Inside the turret of a small robot arm, this piece carries the free-running side of the upper arm on an M3 screw and sees about 4 N there in lifting, and some 20 N if the elbow's servo stalls with the arm folded. Taking the turning axis and the turret floor's top as datum, with x to the rear, the pivot is at (-14, 27) mm; the 3 mm floor offers slots from x = 14 to 22 and from -14 to -22, and cross members with inner faces at x = ±23.5 offer slots 10 mm high centred 6.3 mm up. A servo horn 7 mm wide and 1.4 mm high lies across the floor at x = 0, and the arm's cross-web sweeps round the pivot from a radius of 10 mm outward, between 40 and 160 degrees from the rear; the yearly need is 2,000.

A pivot 27 mm above the floor needs a foot that cannot rock. I use a flat upright of 3 mm cast acrylic, laser-cut, with tabs on three sides.

Two 8 mm tabs go down into the floor and one 9.8 mm tab at each end enters a cross member. Once the turret is closed the piece is held without screws or glue. The tabs have 0.4 mm chamfers to find their slots.

The top is a lobe of 6 mm radius round the pivot. That leaves 4.4 mm of wall outside the 3.2 mm running hole and 4 mm to the sweeping web. From the lobe the edges slope down to both ends, below the web's travel.

A notch 15 mm wide and 2.5 mm high bridges the horn, with 1.1 mm to spare above it.

The model, in build123d:

```python
"""Centre support. y counts from the floor's top."""

from math import cos, radians, sin
from build123d import *

T = 3.0  # cast acrylic sheet, bought between 2.9 and 3.1
RUN_D = 3.2  # an M3 screw passes or runs here
LEAD_IN = 0.4  # chamfer at the tip of each tab
FLOOR_L = 44.0
CROSS_X = 25.0
CROSS_H = 18.6
SHOULDER_X, SHOULDER_H = -14.0, 27.0  # from the base axis and the floor's top
SUPPORT_TAB, SUPPORT_FOOT, BRIDGE = 9.8, 8.0, (15.0, 2.5)
SUPPORT_KNEE, SUPPORT_LOBE = (-5.5, 23.5), (165.0, 30.0)  # where the sloping top ends, and the arc round the pivot
LEVER_W = 12.0


def polar(length, angle, start=(0, 0)):
    return start[0] + length * cos(radians(angle)), start[1] + length * sin(radians(angle))


def holes(diameter, *places):
    with BuildSketch() as sketch:
        with Locations(*places):
            Circle(diameter / 2)
    return sketch.sketch


def tongue(length, width):
    """A strip whose ends stand out as tabs, each with its lead-in."""
    with BuildSketch() as sketch:
        Rectangle(length, width)
        chamfer(sketch.vertices(), LEAD_IN)
    return sketch.sketch


end, top, pivot, lobe = CROSS_X - T / 2, CROSS_H - T, (SHOULDER_X, SHOULDER_H), LEVER_W / 2
front, rear = (polar(lobe, angle, pivot) for angle in SUPPORT_LOBE)
with BuildPart() as part:
    with BuildSketch():
        with BuildLine():
            Polyline(front, (-end, top), (-end, 0), (end, 0), (end, top), SUPPORT_KNEE, rear)
            ThreePointArc(rear, polar(lobe, 90, pivot), front)
        make_face()
        with Locations((0, CROSS_H / 2 - T)):
            add(tongue(2 * CROSS_X + T, SUPPORT_TAB))
        with GridLocations(FLOOR_L - SUPPORT_FOOT, 0, 2, 1):
            add(tongue(SUPPORT_FOOT, 2 * T))
        Rectangle(*BRIDGE, align=(Align.CENTER, Align.MIN), mode=Mode.SUBTRACT)  # spans the base horn
        add(holes(RUN_D, pivot), mode=Mode.SUBTRACT)
    extrude(amount=T)

result = part.part
```
